Holds the moving end of a drag chain on a wafer robot's lift carriage.

- Datum: turn axis (x right, y to the rear) and the top of the carriage's shelf, z = 0.
- Carriage: side face at y = 68 with two M4 threads at x = −60, z = −63 and −87. An earth terminal on the same face begins at z = −109.5.
- Chain end: its flat back seats on the plane x = −27.5, facing right. Two M4 screws at y = 81 and 102, z = −65. The last link ends at z = −78.
- The cables leaving the chain must be gripped about 20 below that link, so that their plugs are not pulled.
- The rear cover's inner face is at y = 118.
- Chain and cables weigh an estimated 0.3 kg, 3 N. They travel 300 at up to 500 mm/s.
- The robot stands in clean room air. 300 a year.

Two flat seats at right angles and a load of a few newtons call for a bent angle. It is laser-cut from 3.04 sheet of 304 and bent once, with an inside radius of 4. Bare stainless steel has no paint that moving cables could rub off.

One leg lies on the carriage with two 4.5 holes. The other stands behind the chain's end and stops at y = 112, 6 short of the cover.

The chain's screws go into M4 threads in the sheet, which gives them just over four turns. A nut behind each one locks it.

The bracket is 56 high. This takes it far enough below the last link for two upright slots, 3.5 wide and 10 apart, through which a cable tie grips the harness. Its lower edge stays 1.5 above the earth terminal.

The part in FreeCAD (millimetres):

```python
"""Moving chain bracket. x and y count from the turn axis; z = 0 is the bracket's upper edge, 52 below the top of the carriage's shelf."""

import FreeCAD as App
import Part
from FreeCAD import Vector
import math


def grid(xs, ys):
    return [(x, y) for x in xs for y in ys]


def pair(offset, middle=0):
    return middle - offset, middle + offset


CLEAR = {2.5: 2.9, 3: 3.4, 4: 4.5, 5: 5.5, 6: 6.6}
STEEL_SHEET = 3.04
STEEL_BEND = 4
BLOCK_HEIGHT = 28
CHAIN_OUTSIDE = (19, 41)
CHAIN_RADIUS = 38
CHAIN_PITCH = 26
CHAIN_HOLES = 21
CHAIN_HEIGHT = 2 * CHAIN_RADIUS + CHAIN_OUTSIDE[0]
CHAIN_END_WALL, CHAIN_END_ROOM = 2, 2.5  # the bracket on the chain's last link, with room for its screws' heads
PLATE_TOP = 580  # over the body's underside
RAIL_SEAT = -95
CHAIN_X, CHAIN_Y, CHAIN_Z = 72, 91.5, 336  # the fixed end
CHAIN_END_X = CHAIN_X - CHAIN_HEIGHT - CHAIN_END_ROOM - CHAIN_END_WALL
CHAIN_SCREWS = grid(pair(CHAIN_HOLES / 2, CHAIN_Y), [CHAIN_Z - CHAIN_PITCH / 2])
CHAIN_BRACKET = 56
CHAIN_TIE = 46
SHELF_Z = PLATE_TOP - 192
SHELF_HALF = 68
BACK_FACE = RAIL_SEAT + BLOCK_HEIGHT
MOVING_BRACKET_SCREWS = grid([-60], pair(12, -75))
OVERCUT = 1  # the cutters stand out of the sheet on both sides


def slot(x, y, z0, z1, width):
    """An upright slot's outline, across the X axis."""
    r = width / 2
    return Part.Face(Part.Wire([
        Part.LineSegment(Vector(x, y + r, z0), Vector(x, y + r, z1)).toShape(),
        Part.Arc(Vector(x, y + r, z1), Vector(x, y, z1 + r), Vector(x, y - r, z1)).toShape(),
        Part.LineSegment(Vector(x, y - r, z1), Vector(x, y - r, z0)).toShape(),
        Part.Arc(Vector(x, y - r, z0), Vector(x, y, z0 - r), Vector(x, y + r, z0)).toShape(),
    ]))


def lowered(points, level):
    return [(u, z - level) for u, z in points]


def chain_fixing(x):
    """In a bracket's leg from x onward: M4 holes for the chain's end, and two slots for the tie that grips the harness."""
    start, depth = x - OVERCUT, STEEL_SHEET + 2 * OVERCUT
    cutters = [Part.makeCylinder(4 / 2, depth, Vector(start, y, z), Vector(1, 0, 0))
               for y, z in lowered(CHAIN_SCREWS, CHAIN_Z)]
    for y in pair(5, CHAIN_Y):
        cutters.append(slot(start, y, *pair(1.5, -CHAIN_TIE), 3.5).extrude(Vector(depth, 0, 0)))
    return cutters


# The sheet's inner faces, and the middle of its bend
x, y = CHAIN_END_X - STEEL_SHEET, SHELF_HALF + STEEL_SHEET
end_y = CHAIN_Y + CHAIN_OUTSIDE[1] / 2
bend_x, bend_y = x - STEEL_BEND, y + STEEL_BEND
outer_bend = STEEL_BEND + STEEL_SHEET
inner_mid = STEEL_BEND * math.sqrt(0.5)
outer_mid = outer_bend * math.sqrt(0.5)

section = Part.Face(Part.Wire([
    Part.LineSegment(Vector(BACK_FACE, SHELF_HALF, 0), Vector(bend_x, SHELF_HALF, 0)).toShape(),
    Part.Arc(Vector(bend_x, SHELF_HALF, 0),
             Vector(bend_x + outer_mid, bend_y - outer_mid, 0),
             Vector(CHAIN_END_X, bend_y, 0)).toShape(),
    Part.LineSegment(Vector(CHAIN_END_X, bend_y, 0), Vector(CHAIN_END_X, end_y, 0)).toShape(),
    Part.LineSegment(Vector(CHAIN_END_X, end_y, 0), Vector(x, end_y, 0)).toShape(),
    Part.LineSegment(Vector(x, end_y, 0), Vector(x, bend_y, 0)).toShape(),
    Part.Arc(Vector(x, bend_y, 0),
             Vector(bend_x + inner_mid, bend_y - inner_mid, 0),
             Vector(bend_x, y, 0)).toShape(),
    Part.LineSegment(Vector(bend_x, y, 0), Vector(BACK_FACE, y, 0)).toShape(),
    Part.LineSegment(Vector(BACK_FACE, y, 0), Vector(BACK_FACE, SHELF_HALF, 0)).toShape(),
]))
bracket = section.extrude(Vector(0, 0, -CHAIN_BRACKET))

screw_holes = [Part.makeCylinder(CLEAR[4] / 2, STEEL_SHEET + 2 * OVERCUT,
                                 Vector(u, SHELF_HALF - OVERCUT, z), Vector(0, 1, 0))
               for u, z in lowered(MOVING_BRACKET_SCREWS, CHAIN_Z - SHELF_Z)]
bracket = bracket.cut(screw_holes + chain_fixing(x))

result = bracket
Part.show(result)
```
